The pinion turns the wheels' axle in a clockwork toy. z is along the axle.

Its drive comes from a nylon wheel of 24 teeth, module 0.4, 5.1 tip radius, at z −4.55 to −3.45 and 6.4 mm away. The axle should turn three times as fast. Up to 1.6 N mm has to reach the axle, which is 1.5 steel wire with a knurl and has a collar whose face is at z −0.85.

The case's floor is at z −4.8, and the axle needs 0.15 of end play there. A second gear, of 3.76 tip radius, turns 5.94 mm away from z −2.7 upward. The two shafts can float 0.3 against each other. Quantity: 300,000 a year, run in grease.

Three to one with 24 teeth makes 8 teeth. Over a 1.5 shaft their roots leave only 0.44 mm of wall, too little to trust with the whole grip. So a plain hub, 3.1 across and 2.25 long, carries on up to the collar.

Teeth and hub each have a neighbour to miss. The teeth's tips would pass the second gear by 0.06 mm, so they end at z −3.1, 0.4 below it. The hub would run into the driving wheel's tips, so it starts 0.35 above that wheel. A gap of 0.25 would be 0.05 too little: the wheel's shaft, too, can float 0.3 against the axle, and the hub would then rub on the wheel's teeth.

Acetal runs on the nylon wheel. The bore is 1.48 with a lead-in, and the axle's knurl bites into it. A notch 0.5 deep in the hub's end keeps the gate's scar off the collar.

The model, in build123d:

```python
"""Axle pinion. Pressed on hub first, up to the axle's collar."""

import math
from build123d import *

END_PLAY = 0.15  # at each end of a shaft
PRESS = 0.02
LEAD_IN, MOUTH = 0.25, 0.2  # the pinion's bore takes MOUTH as its lead-in
SHAFT_D = 1.5
AXLE_COLLAR = 0.5
MODULE = 0.4
SHIFT = 0.35
BACKLASH = 0.1
WHEEL_TIP, PINION_TIP, TIP_ROOM = 0.75, 1.3, 0.3  # in modules; the contact ratio stays over 1.1 with all play taken up
PINION_TEETH = 8
PINION_HUB_D = 3.1
MIDDLE_WIDTH = 1.1
CASE_HALF = 6.1
BEARING_WALL = 1.3
SPRING_JOINT = 0.9
PARTITION = 1.1
FLOOR = BEARING_WALL - CASE_HALF
CEILING = SPRING_JOINT - PARTITION
TEETH_IN, HUB_GAP = 0.1, 0.35  # teeth end short of the shoulders, and the hub stands further from the driving wheel than both shafts can float
LOW_PLANE = FLOOR + END_PLAY + TEETH_IN
HUB_PLANE = LOW_PLANE + MIDDLE_WIDTH + HUB_GAP  # where the axle pinion's teeth end and its hub begins
GATE_NOTCH, GATE_SUNK = 1.0, 0.5  # keeps a gate's scar off a thrust face
UP = (Align.CENTER, Align.CENTER, Align.MIN)


def polar(r, degrees):
    return Vector(r * math.cos(math.radians(degrees)), r * math.sin(math.radians(degrees)))


def bore(d, mouth, end, lead_in=LEAD_IN, taper=0):
    """A hole along z with a lead-in at its mouth."""
    r, way, narrower = d / 2, math.copysign(1, end - mouth), abs(end - mouth) * math.tan(math.radians(taper))
    with BuildPart() as hole:
        with BuildSketch(Plane.XZ):
            Polygon((0, mouth), (r + lead_in, mouth), (r, mouth + way * lead_in), (r - narrower, end), (0, end), align=None)
        revolve(axis=Axis.Z)
    return hole.part


def gear_outline(count, module=MODULE):
    """Involute teeth at 20 degrees with round roots. Pinions are shifted out and wheels in; the backlash comes off the wheels."""
    pinion, pressure, step = count == PINION_TEETH, math.radians(20), 360 / count
    shift, high, deep = (SHIFT, PINION_TIP, WHEEL_TIP) if pinion else (-SHIFT, WHEEL_TIP, PINION_TIP)
    pitch = module * count / 2
    base, root, tip = pitch * math.cos(pressure), pitch - module * (deep + TIP_ROOM), pitch + module * high
    thickness = module * (math.pi / 2 + 2 * shift * math.tan(pressure)) - (0 if pinion else BACKLASH)

    def half(r):
        roll = math.acos(min(base / r, 1))
        return math.degrees(thickness / (2 * pitch) + math.tan(pressure) - pressure - math.tan(roll) + roll)

    foot = root + 0.9 * base * math.radians(step / 2 - half(base))  # where the root's round meets the flank
    low = max(base, foot) if base > foot + 0.05 else foot
    with BuildSketch() as gear:
        with BuildLine():
            for at in (step * i for i in range(count)):
                for way in (1, -1):
                    ThreePointArc(*[polar(r, at + way * half(r)) for r in (low, (low + tip) / 2, tip)])
                    if low > foot:
                        Line(polar(foot, at + way * half(foot)), polar(low, at + way * half(low)))
                Line(polar(tip, at - half(tip)), polar(tip, at + half(tip)))
                ThreePointArc(polar(foot, at + half(foot)), polar(root, at + step / 2), polar(foot, at + step - half(foot)))
        make_face()
    return gear.sketch


def layer(outline, z_from, z_to):
    with BuildPart() as prism:
        extrude(Plane.XY.offset(z_from) * outline, amount=z_to - z_from, dir=(0, 0, 1))
    return prism.part


COLLAR_PLANE = CEILING - END_PLAY - AXLE_COLLAR

start = FLOOR + END_PLAY
with BuildPart() as pinion:
    add(layer(gear_outline(PINION_TEETH), start, HUB_PLANE))
    with Locations((0, 0, HUB_PLANE)):
        Cylinder(PINION_HUB_D / 2, COLLAR_PLANE - HUB_PLANE, align=UP)
    with Locations((0, 0, COLLAR_PLANE)):
        Box(PINION_HUB_D, GATE_NOTCH, GATE_SUNK, align=(Align.MIN, Align.CENTER, Align.MAX), mode=Mode.SUBTRACT)
    add(bore(SHAFT_D - PRESS, COLLAR_PLANE, start, MOUTH), mode=Mode.SUBTRACT)

result = pinion.part
```
